This pinion takes the drive from a servo motor to the large gear that turns a robot's base axis. Distances are from the motor's flange, along its shaft.

- Motor shaft: 19 mm across, 55 long, with a 6 mm key that stands 2.5 out, from 9 to 53 mm. The motor's spigot is 5 high.
- Mating gear: module 2, 96 teeth, 20 degree pressure angle, 125 mm from the shaft's axis. Its teeth lie from 84 to 100 mm.
- A 40 × 68 × 15 ball bearing can sit in the housing from 63 to 78 mm; its inner ring is 49 mm across at the shoulder.
- Housing bore: 68 mm down to 80, then 66 mm down to 104.
- Torque: 7.7 N m continuous, 23 N m peak, in both directions.
- It runs in reducer grease.
- 300 a year.

The centre distance fixes the teeth: 2 × 125/2 − 96 = 29. At 23 N m and a 29 mm pitch radius they carry about 800 N, or 850 N along the line of action. The middle of the teeth lies 37 mm beyond the end of the motor's shaft, so I use the bearing and give it a ground 40 mm seat right behind them. A 47 mm shoulder locates its inner ring.

The teeth are 20 mm wide over the gear's 16, so 2 mm of error either way costs no contact. Bending is about 800/(16 × 2 × 0.355) = 70 MPa; wear matters more, hence 16MnCr5, hobbed soft and case hardened at the toothed end.

The shank is 36 mm, which lets the bearing slide on from the motor's end. Only the last 50 mm of the bore fits the shaft. The rest is opened to 26 mm, so there is less to grind. An M6 set screw presses on the key.

The model, in CadQuery:

```python
"""J1 pinion. z = 0 is its toothed end, 102 mm from the motor's flange, and z runs toward the motor."""

import math
import cadquery as cq

FIT = 0.04  # play of a spigot in its H7 seat
PRESS = 0.02  # interference of a bearing seat
LEAD = 0.6  # lead-in chamfer


def polar(r, angle):
    return r * math.cos(math.radians(angle)), r * math.sin(math.radians(angle))


J1_MODULE, J1_PINION_TEETH = 2, 29
MOTOR_SHAFT, MOTOR_KEY = 19, 6
KEY_HIGH = {4: 1.5, 5: 2, 6: 2.5}  # DIN 6885: how far a key stands out of its shaft
KEY_PLAY = 0.3
PINION_BEARING, PINION_BEARING_Z = (40, 68, 15, 49), 24  # 6008, next to the J1 pinion's teeth: it leaves 210 N of their 850 N to the motor
BACKLASH = 0.06  # a wheel
PINION_SHANK = 36
FACE, LENGTH, HELD = 20, 95, 50
BORE = 26
PINION_SCREW = 18  # from the pinion's end to its set screw
SCREW_D = 6
KEY_TOP = MOTOR_SHAFT / 2 + KEY_HIGH[MOTOR_KEY] - FIT / 4


def involute_outline(module, teeth):
    """Teeth of 20 degrees, the first one centred on +x."""
    pitch, root, tip = (module * (teeth / 2 + k) for k in (0, -1.25, 1))
    base = pitch * math.cos(math.radians(20))
    roll = lambda r: math.tan(math.acos(base / r)) - math.acos(base / r)
    half = lambda r: math.degrees((math.pi * module / 2 - BACKLASH) / (2 * pitch) + roll(pitch) - roll(r))
    low = max(base, pitch - module)
    foot = half(low) + math.degrees(0.25 * module / root)
    profile = cq.Workplane("XY").moveTo(*polar(root, foot - 360 / teeth))
    for k in range(teeth):
        a = 360 * k / teeth
        profile = (
            profile.lineTo(*polar(root, a - foot))
            .lineTo(*polar(low, a - half(low)))
            .threePointArc(polar(pitch, a - half(pitch)), polar(tip, a - half(tip)))
            .lineTo(*polar(tip, a + half(tip)))
            .threePointArc(polar(pitch, a + half(pitch)), polar(low, a + half(low)))
            .lineTo(*polar(root, a + foot))
        )
    return profile.close()


teeth = involute_outline(J1_MODULE, J1_PINION_TEETH).extrude(FACE)

# shoulder, bearing seat and shank
shoulder_r = (PINION_BEARING[3] - 2) / 2
seat_r = (PINION_BEARING[0] + PRESS) / 2
seat_end = PINION_BEARING_Z + PINION_BEARING[2]
shank_r = PINION_SHANK / 2
hub = (
    cq.Workplane("XZ")
    .polyline([
        (0, FACE),
        (shoulder_r, FACE),
        (shoulder_r, PINION_BEARING_Z - LEAD),
        (shoulder_r - LEAD, PINION_BEARING_Z),
        (seat_r, PINION_BEARING_Z),
        (seat_r, seat_end - LEAD),
        (seat_r - LEAD, seat_end),
        (shank_r, seat_end),
        (shank_r, LENGTH - LEAD),
        (shank_r - LEAD, LENGTH),
        (0, LENGTH),
    ])
    .close()
    .revolve(360, (0, 0, 0), (0, 1, 0))
)

# clearance bore, then the fit on the motor's shaft
bore_r, shaft_r = BORE / 2, MOTOR_SHAFT / 2
held_from = LENGTH - HELD
bore = (
    cq.Workplane("XZ")
    .polyline([
        (0, 0),
        (bore_r + LEAD, 0),
        (bore_r, LEAD),
        (bore_r, held_from),
        (shaft_r + LEAD, held_from),
        (shaft_r, held_from + LEAD),
        (shaft_r, LENGTH - LEAD),
        (shaft_r + LEAD, LENGTH),
        (0, LENGTH),
    ])
    .close()
    .revolve(360, (0, 0, 0), (0, 1, 0))
)

keyway = cq.Workplane("XY", origin=(0, 0, held_from)).box(
    shaft_r + KEY_HIGH[MOTOR_KEY] + KEY_PLAY, MOTOR_KEY, HELD, centered=(False, True, False)
)

# J1 pinion screw
screw_hole = (
    cq.Workplane("YZ", origin=(shank_r, 0, LENGTH - PINION_SCREW))
    .circle(SCREW_D / 2)
    .extrude(KEY_TOP - shank_r)
)

result = teeth.union(hub).cut(bore).cut(keyway).cut(screw_hole)
```
